Design the tyre for the driven rear wheels of a 25 kg robot mower. It works on wet turf and slopes of 25%, and must come off for replacement without solvent.

The plastic rim is 56 mm wide, with a radius of 114 mm at its faces and 114.3 mm beside a central bead that stands 1 mm higher. Behind the bead, twelve keys stand 0.9 mm proud of the rim. Each is 4 mm wide and 24 mm long.

The axle runs 131 mm above the ground. A frame rail passes 71 mm behind the rim's outer face, and the cover's wall is 4 mm outside that face at its nearest.

Load is up to 123 N standing; torque peaks at 18 N m; speed is 73 rpm. We need 1,200 a year.

Without glue, the tyre must hold by stretch and shape. It is pressed from EPDM rubber, which stands weather, with a bore radius of 111.5 mm. The rim stretches it by about 2.5%. A groove in the bore takes the bead and keeps the tyre from walking sideways.

Twelve slots, open at the back edge, fit over the rim's keys. At 18 N m each key carries 18 / 0.115 / 12 = 13 N, or 0.6 MPa on its flank, even if friction gives nothing.

The tyre is 60 mm wide and covers both rim edges by 2 mm. That leaves 13 mm to the rail.

For grip there are two rows of 24 lugs, 3 mm high. The rim's stretch pushes the tread out by about 2.4 mm, so the tread is moulded at a radius of 125.6 mm and the lugs' tops at 128.6 mm. On the wheel the tops then stand at 131 mm, the axle's height. Moulded at 131 mm, they would stand at about 133.4 mm and the axle would run 2.4 mm too high. The rows are staggered by half a pitch, so one lug follows another onto the ground. Each row runs out from the middle of the tread with 0.6 degrees of draft, so the mould parts there and both halves pull straight off.

CAD program (build123d, mm):

```python
"""Tyre."""

from build123d import *

WHEEL_Z = 131
RIM_R = 114
RIM_WIDTH = 56
BEAD = 1
RIM_KEYS, RIM_KEY = 12, (4, 24)  # they drive the tyre: width, length behind the bead
TYRE_R, TYRE_PROUD, LUGS, LUG_ANGLE, LUG_ROOT, LUG_TOP = 125.6, 2, 24, 8, 16, 12
LUG_R = WHEEL_Z - 2.4  # tread and lugs are drawn as moulded: the rim's stretch pushes them out by 2.4
DOWN = (0, 0, -1)


def half_section(points, rounds=()):
    """A half section (r, z) to revolve about z; rounds: (number of the corner, radius)."""
    with BuildSketch(Plane.XZ) as section:
        Polygon(*points, align=None)
        for corner, radius in rounds:
            fillet(section.vertices().sort_by_distance((*points[corner], 0))[0], radius)
    return section.sketch


def rim_keys(r):
    """The keys on a rim of radius r, as a sketch at its bead."""
    with BuildSketch(Plane.XY.offset(-RIM_WIDTH / 2)) as keys, PolarLocations(r + BEAD - 1.6, RIM_KEYS, 180 / RIM_KEYS):
        Rectangle(3, RIM_KEY[0])
    return keys.sketch


TYRE_BORE = RIM_R - 2.5


def tyre_seat(r, width, bead):
    """The groove in a tyre's straight bore, for the rim's bead."""
    return [(r, 1.5 * bead - width / 2), (r + bead, -width / 2), (r, -1.5 * bead - width / 2)]


back, mid = -RIM_WIDTH - TYRE_PROUD, -RIM_WIDTH / 2
with BuildPart() as part:
    outline = [(RIM_R + 1.5, TYRE_PROUD), (TYRE_BORE, -2), *tyre_seat(TYRE_BORE, RIM_WIDTH, BEAD), (TYRE_BORE, -RIM_WIDTH + 2), (RIM_R + 1.5, back), (TYRE_R - 0.5, back), (TYRE_R, mid), (TYRE_R - 0.5, TYRE_PROUD)]
    revolve(half_section(outline, [(7, 2), (9, 2)]))
    extrude(rim_keys(TYRE_BORE), RIM_WIDTH, dir=DOWN, mode=Mode.SUBTRACT)
    for way, start in ((1, LUG_ANGLE), (-1, LUG_ANGLE + 180 / LUGS)):
        with BuildSketch(Plane.XY.offset(mid)) as lugs:
            with PolarLocations(0, LUGS, start):
                Polygon((TYRE_R - 3, -LUG_ROOT / 2 - 2), (LUG_R, -LUG_TOP / 2), (LUG_R, LUG_TOP / 2), (TYRE_R - 3, LUG_ROOT / 2 + 2), align=None)
            Circle(LUG_R, mode=Mode.INTERSECT)
        add([Solid.extrude_taper(f if way > 0 else -f, (0, 0, way * (RIM_WIDTH / 2 - 1)), 0.6) for f in lugs.sketch.faces()])

result = part.part
```
